- Seals a sheet-metal cable box to a robot's cast deck, and closes the opening through which the cables rise.
- Measured from the turret's axis, x forward and y left.
- Deck opening: x −152 to −102, y −48 to 24. The cable bundle rises at x = −124, y = 0 and packs into 29 mm.
- Box walls: front at x = −80, sides at y = ±75, 1.9 mm thick, their lower edges 3.8 mm above the deck.
- The box's feet are screwed down to the deck on a bed of sealant: x −138 to −96, from each side wall 18 mm inward. An earth lug on the left foot reaches in to y = 47, and its wire goes on from there.
- A cast pad stands from x = −91 forward, y = ±48.5. The box's front wall is notched over it, and seals there on a separate foam strip. A curved back of 171 mm inside radius closes the rear.
- Dust and splashes. Yearly need: 300.

One flat piece can do both jobs if it is soft enough for sheet edges to sink in and closed enough to keep water out. That points to closed-cell foam, 6 mm thick and laser-cut, which needs no tool.

The walls press it down to 3.8 mm. It reaches 2 mm beyond the front and side walls, so their edges stand in foam except at the feet and the pad, and its rear arc of 171.5 mm radius squeezes 0.5 mm against the curved back. The mat doesn't seal at the feet and over the pad: the sealant and the separate strip do.

The cable hole is 28 mm for a bundle that packs into 29, so the foam grips the leads. The rest of the mat covers the deck opening.

Notches let both feet reach the deck and their bed of sealant. The left one runs in to y = 36, which leaves 11 mm beyond the earth lug for its wire. The front is cut away round the cast pad.

The part in CadQuery (millimetres):

```python
"""Box mat. The box's walls stand in it, and it shuts the cable way round the leads. The left foot's notch also takes the earth lug."""

import cadquery as cq

FOAM = 6

DISC_R = 171
COLLAR_PAD = (-91, 48.5)
BOX_FRONT = -80
BOX_HALF = 75
BOX_FLANGE = 18
BOX_FOOT = (-138, -96)
LID_HALF = 80

BUNDLE, RISER_X = 28, -124  # the bore that squeezes the cable bundle, which packs into 29, and the x at which it rises into the box

mat = (
    cq.Workplane("XY")
    .circle(DISC_R + 0.5)
    .extrude(FOAM)
    .intersect(
        cq.Workplane("XY")
        .box(DISC_R, 2 * (BOX_HALF + 2), FOAM, centered=(False, True, False))
        .translate((BOX_FRONT + 2 - DISC_R, 0, 0))
    )
    .cut(cq.Workplane("XY").center(RISER_X, 0).circle(BUNDLE / 2).extrude(FOAM))
)

for y0, y1 in ((-LID_HALF, BOX_FLANGE - BOX_HALF), (36, LID_HALF)):
    foot = (
        cq.Workplane("XY")
        .box(BOX_FOOT[1] - BOX_FOOT[0], y1 - y0, FOAM, centered=False)
        .translate((BOX_FOOT[0], y0, 0))
    )
    mat = mat.cut(foot)

collar_pad = (
    cq.Workplane("XY")
    .box(-COLLAR_PAD[0], 2 * COLLAR_PAD[1], FOAM, centered=(False, True, False))
    .edges("|Z")
    .fillet(2)
    .translate((COLLAR_PAD[0], 0, 0))
)
mat = mat.cut(collar_pad)

result = mat
```
